Close the rear end of a pulling oil cylinder and hang it on its pivot. Datum: pivot centre, x along the cylinder, y along the pin.

A spherical bearing, 90 outside with an outer ring 36 wide, sits centred on the pivot. The parts on the pin leave 114 mm along y. The barrel, 95 outside and 80 bore, starts at x 90, and its piston may run back to x 76. Four M12 tie rods at y and z ±42 end at x 76. They bring in the whole pull of 84 kN. This end of the barrel is dry but must breathe. A sheet guard above needs one M8 fixing at x −16, y 20, on a level 78 mm over the pivot. The cylinder swings slowly, outdoors-grade dirt is possible, and 400 are needed a year.

At 84 kN the stress is low, so C45 steel is ample, and at 400 a year I mill it from the solid. The body is an eye of 78 mm radius running into a block 110 mm square. That leaves 2 mm on each side along the pin. Beside the bearing the eye carries about 84,000 / (2 × 33 × 110) = 12 MPa.

The bearing is pressed in from one side against a shoulder, where the bore drops from 90 to 82 mm, and a circlip groove of 93.5 mm locks it.

An 8 mm deep seat centres the barrel. Behind it the bore continues 18 mm, to x 72, for the piston's last travel, and 27 mm of steel remains before the bearing. The tie rods have 22 mm of thread. An M5 hole takes a breather, and a flat on top takes the guard.

The model, in OpenSCAD:

```openscad
// Rear head.

$fn = 180;
eps = 0.01;

PITCH = [[5, 0.8], [8, 1.25], [12, 1.75]];
PIVOT_BEARING = [60, 90, 44, 36, 80];  // ISO 12240-1, series E: bore, outside, widths of inner and outer ring, sphere
PIVOT_CLIP = [3, 93.5];  // DIN 472, behind the outer ring: thickness, groove
CLIP_PLAY = 0.15;
K5 = 0.012;
LEAD_IN = 0.8;

HEAD_HALF = 55;
REAR_HEAD_R = 78;
REAR_HEAD_X = 98;
BARREL_SEAT = 8;
BARREL_D = 95;
BORE_D = 80;
OVERTRAVEL = 18;
BARREL_X = REAR_HEAD_X - BARREL_SEAT;
TIE_RODS = 42;
GUARD_LUG = -34;
GUARD_FOOT = [-16, 20];
EYE_FILLET = 20;
LUG_FILLET = 10;

// A round eye with a shank that reaches along x.
module eye_outline(radius, reach, half, lug) {
    offset(r = -EYE_FILLET) offset(delta = EYE_FILLET) {
        hull() {
            circle(radius);
            // a flat on top
            translate([lug, radius] * (1 - LUG_FILLET / radius)) circle(LUG_FILLET);
        }
        translate([0, -half]) square([reach, 2 * half]);
    }
}

// A bore down from z = 0, with a lead-in.
module bored(d, depth) {
    r = d / 2;
    rotate_extrude()
        polygon([[0, -depth], [r, -depth], [r, -LEAD_IN], [r + LEAD_IN, 0], [r + LEAD_IN, eps], [0, eps]]);
}

// A tapped hole down from z = 0, for a screw that goes in by length.
module tapped(size, length, depth = 0) {
    pitch = lookup(size, PITCH);
    thread = length + 1.5 * pitch;
    r = round((size - pitch + 0.001) * 10) / 20;
    end = depth > 0 ? depth : thread + 2 * pitch;
    rotate_extrude()
        polygon([[0, 0.5], [0, -end - 0.6 * r], [r, -end], [r, -thread], [size / 2, -thread], [size / 2, 0.5]]);
}

difference() {
    rotate([90, 0, 0])
        linear_extrude(2 * HEAD_HALF, center = true)
            eye_outline(REAR_HEAD_R, REAR_HEAD_X, HEAD_HALF, GUARD_LUG);

    // Pivot bearing
    translate([0, -HEAD_HALF, 0]) rotate([90, 0, 0])
        bored(PIVOT_BEARING[1] - K5, HEAD_HALF + PIVOT_BEARING[3] / 2);
    translate([0, HEAD_HALF, 0]) rotate([-90, 0, 0])
        bored(PIVOT_BEARING[4] + 2, HEAD_HALF - PIVOT_BEARING[3] / 2 + 0.5);

    // Barrel seat and overtravel
    translate([REAR_HEAD_X, 0, 0]) rotate([0, 90, 0])
        bored(BARREL_D, BARREL_SEAT);
    translate([BARREL_X, 0, 0]) rotate([0, 90, 0])
        bored(BORE_D + 1, OVERTRAVEL);

    // Clip groove
    translate([0, -PIVOT_BEARING[3] / 2, 0]) rotate([90, 0, 0])
        cylinder(d = PIVOT_CLIP[1], h = PIVOT_CLIP[0] + CLIP_PLAY);

    // Tie rods
    for (y = [-TIE_RODS, TIE_RODS], z = [-TIE_RODS, TIE_RODS])
        translate([REAR_HEAD_X, y, z]) rotate([0, 90, 0]) tapped(12, 22);

    // Guard foot
    translate([GUARD_FOOT[0], GUARD_FOOT[1], REAR_HEAD_R]) tapped(8, 13);

    // Vent of the dry side
    translate([BARREL_X - OVERTRAVEL / 2, 0, -HEAD_HALF]) rotate([180, 0, 0])
        tapped(5, 5, HEAD_HALF - BORE_D / 2 + 2);
}
```
